Two channel rails of stainless sheet carry the rollers of a gravity lane for totes. This part joins them, twice in each lane, and keeps them parallel.

- The rails' webs face each other 424 mm apart and are 2 mm thick. They end 44 mm below the rollers' axes.
- Rollers up to 42 mm in diameter turn above, so only the space from 21 to 44 mm below their axes is free.
- In some lanes, two pawls that hold totes back lean against the part's upright side, 42 mm from each rail. With knocks, each pushes with up to 200 N along the lane.
- The lane is welded in a jig, and slopes by 10° in use.
- Spilled liquid should not collect in it.
- 2,400 a year.

With 23 mm of height to use and the main push coming along the lane, a flat rectangular tube laid on its broad side fits best. I take 30 x 15 x 1.5 mm. Set 30 mm below the roller axes, it clears the largest roller by 1.5 mm and stays above the rails' lower edges.

The pawls bend it about its stiff axis. 200 N x 42 mm = 8.4 N m on a section modulus of about 850 mm³ gives 10 MPa. Its flat side is also a good face for them to lean on.

Stainless 304 matches the rails for welding and needs no coating. The ends are sawn square at 424 mm, so the tube itself spaces the webs in the jig.

Welding closes both ends, and hot air inside would blow through the last of the seam. One 4 mm hole in the underside lets it out. It is the only opening and faces down, so spills from above don't run in. It wouldn't drain the tube fully, though: it sits in the middle of the width, and on the 10° slope a strip of liquid 11.5 mm wide and up to 2 mm deep, about 5 ml, would stay along the lower side.

The part in build123d (millimetres):

```python
"""Lane tie. Its origin lies in the middle of the tube, 30 below the roller axes; x runs along the lane, y along the tube, and z points up to the rollers."""

from build123d import *

LANE_Y = 212
TIE = (30, 15, 1.5)
TIE_VENT = 4
X, Y, Z = Vector(1, 0, 0), Vector(0, 1, 0), Vector(0, 0, 1)
CUT = Mode.SUBTRACT
ON_FLOOR = (Align.CENTER, Align.CENTER, Align.MIN)


def facing(point, way, across=None):
    """A place whose z axis points along way."""
    way = Vector(way)
    across = across or (Y if abs(way.normalized().X) > 0.9 else X)
    return Plane(origin=point, z_dir=way, x_dir=way.cross(Vector(across)).cross(way)).location


def holes(diameter, points, way, depth):
    with Locations(*[facing(point, way) for point in points]):
        Cylinder(diameter / 2, depth, align=ON_FLOOR, mode=CUT)


def rounded(width, height, radius, x=0, y=0):
    with BuildSketch() as sketch:
        with Locations((x, y)):
            RectangleRounded(width, height, radius)
    return sketch.sketch


def prism(sketch, axis, start, end, mode=Mode.ADD):
    """Extrudes a sketch along "x" (drawn in y, z), "y" (drawn in x, z) or "z" (drawn in x, y)."""
    plane, way = {"x": (Plane.YZ.offset(start), X), "y": (Plane.XZ.offset(-start), Y), "z": (Plane.XY.offset(start), Z)}[axis]
    extrude(plane * sketch, amount=end - start, dir=way, mode=mode)


width, height, wall = TIE
with BuildPart() as tie:
    prism(rounded(width, height, 2 * wall), "y", -LANE_Y, LANE_Y)
    prism(rounded(width - 2 * wall, height - 2 * wall, wall), "y", -LANE_Y, LANE_Y, CUT)
    holes(TIE_VENT, [(0, 0, -height / 2)], Z, wall)  # lets the air out as it is welded

result = tie.part
```
